An underwater vehicle hangs from this post, and its umbilical plugs in through the top. Heights are from the post's foot.
- Foot: stands in a plate 20 mm thick with a 90.4 mm bore.
- Latch: four 25 mm pins close radially at height 387. Their flats lie 10 mm above their axes, and their tips stop 38.5 mm from the post's axis. The post must be able to rise 16 mm too far.
- Guide: a 116 mm bore surrounds the post from height 324 up.
- Umbilical plug: 39.6 mm body, with a 90 mm flange seated at height 429. It has six M8 screws on a 62 mm circle and a 6 mm dowel on the same circle, midway between two screws and sunk 12 mm into the post.
- A cover with a 120 mm hole lifts off over the post.
- Loads: 36 kN up at the pins, 40 kN from the umbilical, 12 kN sideways in the guide.
- Sea water; six a year.

The post must be hollow, strong sideways and safe in sea water without a coating that the pins would scrape. I turn it from 120 mm round bar of 316 and bore it through at 40 mm, since hollow bar thick enough for the land comes with too wide a bore.

The body is 90 mm across. Sideways load gives 12 kN × 338 mm / 68,800 mm³ = 59 MPa just above the foot plate. The neck is 76 mm across, and carries the lift at 36,000 / 3,280 = 11 MPa.

The neck is 38.5 mm high: 22.5 mm for the flatted pin and 16 mm of overtravel. Its upper shoulder is flat, so the load doesn't push the pins out. Below it a 114 mm land runs in the guide with 1 mm a side, and still passes the cover's hole. The head tapers to 90 mm at the top to lead in.

Six M8 threads, 18 mm deep, and the dowel hole go into the head. A 5 mm chamfer at the foot takes the weld, which is dressed flush. That weld alone is too weak: sideways load and lift give 12 kN × 358 mm / 31,800 mm³ + 36,000 / 1,414 = 160 MPa in shear, and 316 yields at about 118 MPa. It also leaves the 0.2 mm gap round the post open to the sea, where 316 corrodes. So a fillet weld with 6 mm legs goes all round it on top of the foot plate too. This adds 4.2 mm of throat to the 5 mm, which brings the stress down to 87 MPa, and it closes the gap.

The model, in FreeCAD:

```python
"""Lift post. Hollow for the umbilical's termination, which is bolted and dowelled to its head; the latch pins close under the head. The chamfer at its foot takes one weld, dressed flush; a second, a fillet with 6 mm legs, goes all round it on top of the foot plate and is left off here."""

import FreeCAD as App
import Part
from FreeCAD import Vector
from math import cos, radians, sin

FRAME_T = 20
DECK_PLATE_Z = 800
POST_BORE_R = 20
POST_NECK_R = 38
LATCH_Z = 1207
LATCH_PIN_D = 25
LATCH_FLAT = 10
LATCH_OVERTRAVEL = 16
POST_TOP = LATCH_Z + LATCH_FLAT + 32
POST_TOP_R = 45
TERMINATION_BOLT_R = 31
DOWEL_D = 6
DOWEL_SUNK = 12
BARREL_BORE_R = 58
PITCH = {3: 0.5, 4: 0.7, 5: 0.8, 6: 1, 8: 1.25, 10: 1.5, 12: 1.75, 16: 2, 20: 2.5}


def revolved(corners):
    """Corners (radius, z) revolved about Z."""
    points = [Vector(r, 0, z) for r, z in corners]
    face = Part.Face(Part.makePolygon(points + points[:1]))
    return face.revolve(Vector(0, 0, 0), Vector(0, 0, 1), 360)


def drilled(d, depth):
    """A blind hole from z = 0 down, with the drill's point."""
    return revolved([(0, 3), (d / 2, 3), (d / 2, -depth), (0, -depth - 0.3 * d)])


def tapped(d, depth):
    """A blind thread from z = 0 down, drilled three pitches deeper."""
    pitch = PITCH[d]
    core, foot = round(d - pitch + 0.01, 1) / 2, -depth - 3 * pitch
    return revolved([(0, 3), (d / 2, 3), (d / 2, -depth), (core, -depth), (core, foot), (0, foot - 0.6 * core)])


def circle_of(radius, count, start=0, z=0):
    return [Vector(radius * cos(radians(a)), radius * sin(radians(a)), z) for a in (start + 360 * k / count for k in range(count))]


POST_Z = DECK_PLATE_Z + FRAME_T

latch, top, bore = LATCH_Z - POST_Z, POST_TOP - POST_Z, POST_BORE_R
neck, head, land = latch - LATCH_PIN_D / 2 - LATCH_OVERTRAVEL, latch + LATCH_FLAT, BARREL_BORE_R - 1
TERMINATION_BOLTS = circle_of(TERMINATION_BOLT_R, 6, 30, top)
TERMINATION_DOWEL = Vector(TERMINATION_BOLT_R, 0, top)

part = revolved([(bore, 0), (40, 0), (45, 5), (45, neck - 60), (land, neck - 45), (land, neck), (POST_NECK_R, neck), (POST_NECK_R, head), (land - 1, head), (land - 1, head + 10),
                 (POST_TOP_R, top), (bore + 2, top), (bore, top - 4)])
part = part.makeFillet(10, [e for e in part.Edges if abs(e.CenterOfMass.z - (neck - 60)) < 0.01])

holes = [tapped(8, 18).translated(spot) for spot in TERMINATION_BOLTS]
holes.append(drilled(DOWEL_D, DOWEL_SUNK + 2).translated(TERMINATION_DOWEL))

result = part.cut(holes)
Part.show(result)
```
